Halfway along our robot arm the cable harness is split by plugs, so that either half can be replaced. Design the panel that holds the sockets inside the elbow.

It hangs on a rib with a flat rear face and two M4 threads at y ±18, z 172 (mm, from the elbow's midline and pivot axis). The rib ends at z 165; below it is open down to a motor, whose top is at z 119. The panel goes in through a 70 mm wide opening behind, from which the plugs are also pushed in. The opening's top edge is at z 178.

Three sockets snap into a 2 mm panel. Their cut-outs are 30.6 × 11.8, 23.4 × 9.4 and 35.4 × 9.4. Each plug has a thumb latch on top and takes up to 60 N to push home. An air union needs a 12.4 mm hole.

Dry, dusty, shaken by the arm's moves. 300 a year.

The sockets' snap ears set the thickness: 2 mm. I take S235, laser cut, tumbled so that no edge chafes a lead, and zinc plated.

The panel is 68 wide, which passes the 70 mm opening, and reaches from z 122 to 178. It goes in 2 mm low, between the opening's top edge and the motor, and is then lifted to its screws. The two sockets with 9.4 mm high cut-outs sit side by side at z 131, with 2.6 mm of metal between them. The third socket and the air union share a row at z 155. Between the rows 13 mm stays free, of which a latch takes 3.5. The 10 mm left under the third socket's plug are too tight for a thumb, so that plug is pulled first.

A plug pushed home in the lower row bends the panel below its screws. The weakest section is near z 158, where 68 − 30.6 − 10.9 = 26.5 mm is left: 60 N × 27 mm / (26.5 × 2² / 6) = 92 MPa, well under the steel's 235.

The model, in OpenSCAD:

```openscad
// Junction bracket, drawn flat: the elbow's y and z are x and y here, and the rib's face is z = 0.

$fn = 96;

CLEARANCE = 4.5;  // M4

UNION_HOLE = 12.4;

// y and z
y0 = -34;
y1 = 34;
z0 = 122;
z1 = 178;
JUNCTION_T = 2;
JUNCTION_SCREWS = [[-18, 172], [18, 172]];
JUNCTION_AIR = [21, 155];
FOOT_RADIUS = 2;
TOP_RADIUS = 10;

EAR = 2;

// Keyed, latching plugs and their panel sockets, with two rows of crimp contacts:
// poles, pitch, y and z on the bracket
ELBOW_POWER = [12, 4.2, [-15, 155]];  // J3 and J4
WRIST_POWER = [12, 3, [-19, 131]];    // J5 and J6
SIGNALS = [20, 3, [13, 131]];         // their four encoders
COUPLINGS = [ELBOW_POWER, WRIST_POWER, SIGNALS];

function coupling_size(c) = [c[0] / 2 * c[1] + 1.2, 2 * c[1] + 1.2];

module cutout(c) {
    size = coupling_size(c);
    translate(c[2])
        square([size.x + 2 * (EAR + 0.1), size.y + 2 * 1.1], center = true);
}

module outline() {
    hull() {
        for (x = [y0 + FOOT_RADIUS, y1 - FOOT_RADIUS])
            translate([x, z0 + FOOT_RADIUS]) circle(r = FOOT_RADIUS);
        for (x = [y0 + TOP_RADIUS, y1 - TOP_RADIUS])
            translate([x, z1 - TOP_RADIUS]) circle(r = TOP_RADIUS);
    }
}

linear_extrude(height = JUNCTION_T)
    difference() {
        outline();
        for (c = COUPLINGS) cutout(c);
        translate(JUNCTION_AIR) circle(d = UNION_HOLE);
        for (p = JUNCTION_SCREWS) translate(p) circle(d = CLEARANCE);
    }
```
